Ground food and water enter this canister, which stands on a cupboard floor; a basket inside keeps the solids and water runs on to the drain. Both hoses have a 38 mm bore, need 28 mm of grip and should leave on the same side. Heights are from the floor. The basket hangs by a conical rim, 155.2 mm across at 113 mm and flaring 19 degrees from vertical, and its bottom is at 43 mm; no water may bypass the rim. The lid's rubber lip needs a smooth, round bore of 171.8 mm at 155 mm. A polypropylene ring that locks the lid is welded on top, in a groove of 94.4 mm mean radius from 171 to 173 mm. A blocked drain gives 0.2 bar. Plan for 30,000 a year.

The welded ring, hot greasy water and the volume all suit injection-moulded polypropylene. The canister's own wall is 2.4 mm; 0.2 bar puts only 0.02 x 88 / 2.4 = 0.7 MPa round it. The flat floor fares worse: the cupboard bears only the canister's weight, so the pressure bends the floor, with about 0.75 x 0.02 x 70² / 2.4² = 13 MPa at its edge. Polypropylene yields near 30 MPa cold but at roughly half that in hot water, so the margin is thin. Hold the first mouldings at 0.2 bar, full of hot water, and rib the floor inside if it stays bulged.

The body widens upward, so the core draws out. Midway the wall flares at the basket's own angle and forms its seat all round.

The inlet is centred at 134 mm. Its bore starts above the basket's rim, so slurry falls in, and ends over 4 mm below the lid's lip. The outlet, centred at 30 mm, lies mostly below the basket's floor; about 0.16 litre stays below it.

Both spigots are 38.2 mm at the end, slightly tapered, and point the same way. One slide forms them inside and out, so no seam runs under a hose. They have no bead, so the hoses depend on their clamps.

The rim steps out to 95.6 mm radius. It is moulded 0.6 mm taller, and spin welding melts that into the ring's groove.

The model, in CadQuery:

```python
"""Trap body."""

from math import copysign, radians, tan
import cadquery as cq

DRAFT = 1
SLOPE = tan(radians(DRAFT))
WALL = 2.4  # of the mouldings
PIPE_D = 38.2
PIPE_NOSE = 4
TRAP_H = 173
LOCK_RING_Z = 171
MELT_H = 0.6  # the rim is moulded so much taller, and spin welding melts it down
FLASH_W, FLASH_Z, FLASH_LIP = (0.55, 0.8), 0.7, 0.3  # the lock ring's groove bellies out on both sides and traps the flash
TRAP = [(0, 0), (72.4, 0, 14), (74.2, 96, 10), (87.8, 135, 20), (88.5, 163.5, 1), (95.4, 164, 3), (95.6, TRAP_H)]
INLET_Z, INLET_Y, DRAIN_Z, DRAIN_Y, PORT_L = 134, 122, 30, 106, 52  # both at the back


def section(*corners):
    """A closed profile; a third number rounds that corner."""
    points = [c[:2] for c in corners]
    sketch = cq.Sketch().polygon([*points, points[0]])
    for c in corners:
        if len(c) > 2:
            sketch = sketch.reset().vertices(cq.selectors.NearestToPointSelector((c[0], c[1], 0))).fillet(c[2])
    return cq.Workplane("XZ").placeSketch(sketch.reset())


def inner(corners, wall):
    """The other side of a wall that lies to the left of an open profile."""
    points = [cq.Vector(c[0], c[1], 0) for c in corners]
    ways = [(b - a).normalized() for a, b in zip(points, points[1:])]
    moved = []
    for corner, point, u, v in zip(corners, points, ways[:1] + ways, ways + ways[-1:]):
        point = point + cq.Vector(0, 0, wall).cross(u + v) * (1 / (1 + u.dot(v)))
        moved.append((point.x, point.y, *[max(r - wall * copysign(1, u.cross(v).z), 0.5) for r in corner[2:]]))
    return moved


def filled(corners):
    """The solid of revolution between an open profile and the axis."""
    profile = list(corners)
    if corners[0][0] > 0:
        profile.insert(0, (0, corners[0][1]))
    if corners[-1][0] > 0:
        profile.append((0, corners[-1][1]))
    return section(*profile).revolve(360, (0, 0, 0), (0, 1, 0))


def spigot(length):
    """A hose spigot along +z that ends at z = 0; it draws from an unsplit sleeve, so that no seam runs under the hose."""
    return filled([(PIPE_D / 2 + length * SLOPE * 0.6, -length), (PIPE_D / 2, -PIPE_NOSE), (PIPE_D / 2 - 0.4, 0)])


def spigot_bore(length):
    return filled([(PIPE_D / 2 - WALL - length * SLOPE * 0.55, -length), (PIPE_D / 2 - WALL + 0.4, 0)])


def at_trap_ports(part):
    """The part at each port, with its +z to the back."""
    turned = part.rotate((0, 0, 0), (1, 0, 0), -90)
    return [turned.translate((0, y, z)) for y, z in ((INLET_Y, INLET_Z), (DRAIN_Y, DRAIN_Z))]


def weld_seam():
    """The trap's rim and its flash, as they lie in the lock ring after welding."""
    near, far, belly = TRAP[-1][0] - WALL, TRAP[-1][0], LOCK_RING_Z + FLASH_Z
    return section(
        (near - FLASH_LIP, LOCK_RING_Z),
        (near - FLASH_W[0], belly),
        (near, TRAP_H),
        (far, TRAP_H),
        (far + FLASH_W[1], belly),
        (far + FLASH_LIP, LOCK_RING_Z),
    )


def trap_moulding():
    """The trap's body before it is welded."""
    wall = [*TRAP[:-1], (TRAP[-1][0], TRAP_H + MELT_H)]
    body = filled(wall)
    for port in at_trap_ports(spigot(PORT_L)):
        body = body.union(port)
    body = body.cut(filled([*inner(wall, WALL)[:-1], (wall[-1][0] - WALL, TRAP_H + 1)]))
    for bore in at_trap_ports(spigot_bore(PORT_L)):
        body = body.cut(bore)
    return body


above = cq.Workplane("XY", origin=(0, 0, LOCK_RING_Z)).box(
    2 * INLET_Y, 2 * INLET_Y, 10, centered=(True, True, False)
)

result = (
    trap_moulding()
    .cut(above)
    .union(weld_seam().revolve(360, (0, 0, 0), (0, 1, 0)))
)
```
